- Spacer between the lower and upper rails of a quadcopter's rotor fence.
- A 2 mm plastic rail lies against each end, at some places two of them. Each rail has a 3.4 mm hole on the post's axis.
- The post's axis is 72.5 mm from the rotor's. Blade tips pass at a radius of 63.4 mm, about 21 mm above the lower rail.
- If the aircraft lands upside down it must rest on the upper rail. The highest other item, a strap buckle, is 38 mm above the lower rail. The store allows 67 mm.
- Sideways load at the top: 10 N.
- Pupils take it off and refit it. 1,600 a year.

A length of 40 mm lifts the unloaded upper rail 2 mm clear of the buckle and adds no needless lever arm. The fence's sag under the aircraft's weight is to be tested.

The post is black nylon rod of its finished diameter, 8 mm, so only the ends need work: sawing, then facing, chamfering and drilling on a lathe. Both ends are alike, so it cannot be fitted the wrong way up.

The radius leaves 72.5 - 4 - 63.4 = 5.1 mm to the blade tips. A thicker post would eat into that. At 10 N the bending stress is 10 × 40 × 4 / 200 = 8 MPa, and the post itself bends by about 0.4 mm when dry, or 1 mm once the nylon has taken up moisture from the air and its modulus has fallen to about 1,100 MPa. Even so, most of the fence's give is in the rails.

Each end has a 2.3 mm pilot hole, 12 mm deep, for a 2.9 x 13 tapping screw. Through one rail the screw reaches 11 mm into the nylon, through two rails 9 mm.

The part in CadQuery (millimetres):

```python
"""Guard post."""

from math import radians, tan
import cadquery as cq

LARGE_PILOT = 2.3
LEAD_IN = 0.4
POST_D, POST_L, POST_PILOT_L = 8, 40, 12

post = cq.Workplane("XY").circle(POST_D / 2).extrude(POST_L).edges("%CIRCLE").chamfer(LEAD_IN)

pilot = (
    cq.Workplane("XZ")
    .moveTo(0, 0)
    .lineTo(LARGE_PILOT / 2, 0)
    .lineTo(LARGE_PILOT / 2, POST_PILOT_L)
    .lineTo(0, POST_PILOT_L + LARGE_PILOT / 2 / tan(radians(118 / 2)))  # the drill's point
    .close()
    .revolve(360, (0, 0, 0), (0, 1, 0))
)

result = post.cut(pilot).cut(pilot.mirror("XY", (0, 0, POST_L / 2)))
```
